- Stiffens the rear wall of a robot's lower body behind its bumper, and leads pushes into a sheet-steel control box above.
- Datum: the corner where the wall's inner face meets the underside of the box's floor. A weld runs along this corner.
- The bumper lies on the wall's outer face. Its centre is 34 mm below the datum, and it is 12 mm high.
- The box's floor is 2 mm steel and runs flat for 68 mm from the wall, then bends up into the box's back wall.
- Two stays share a push of 1.1 kN on the bumper.
- Splashes and dirt from below. The yearly need is 200.

A push of 550 N at 34 mm below the floor gives 19 N m. A flat gusset of 4 mm S235 takes that easily: over the 62 mm of its top edge that touches the floor it is about 7 MPa. The thin box needs the spread more than the stay needs the strength.

So the top edge runs the full 68 mm, up to the bend, where the box's back wall stiffens the floor. Along the rear wall the stay reaches 40 mm down, level with the bumper's lower edge, so it backs the bumper's full height.

The lower edge slopes from a 12 mm toe at the wall to a 12 mm high inner end, which leaves out metal that carries little. A 6 mm chamfer at the datum corner clears the weld there.

The outline is laser-cut with no bends, tumbled, welded on two edges and powder-coated with the frame.

The model, in build123d:

```python
"""Rear stay. Leads a knock on the rear bumper into the control box's floor and back wall, and so into the deck."""

from build123d import *

DECK_Z = 259
BUMPER_H = 12
BUMPER_Z = 145
STAY_TOE = 12
STAY_T = 4
CONTROL_BOX = (308, 80, 72)
CONTROL_T = 2


def chamfered(points):
    """The corners of a closed outline; a third number at a corner is its chamfer."""
    corners = []
    for before, p, after in zip(points[-1:] + points[:-1], points, points[1:] + points[:1]):
        here = Vector(p[:2])
        corners += [here + (Vector(q[:2]) - here).normalized() * p[2] for q in (before, after)] if len(p) > 2 else [here]
    return corners


def outline(points, plane=Plane.XY):
    face = Face(Wire.make_polygon(chamfered(points)))
    return plane * (face if face.normal_at().Z > 0 else -face)


top = DECK_Z - CONTROL_BOX[1]
deep = CONTROL_BOX[2] - 2 * CONTROL_T

foot = BUMPER_Z - BUMPER_H / 2 - top
with BuildPart() as p:
    extrude(outline([(0, 0, STAY_TOE / 2), (deep, 0), (deep, -STAY_TOE), (STAY_TOE, foot), (0, foot)]), amount=STAY_T / 2, both=True)

result = p.part
```
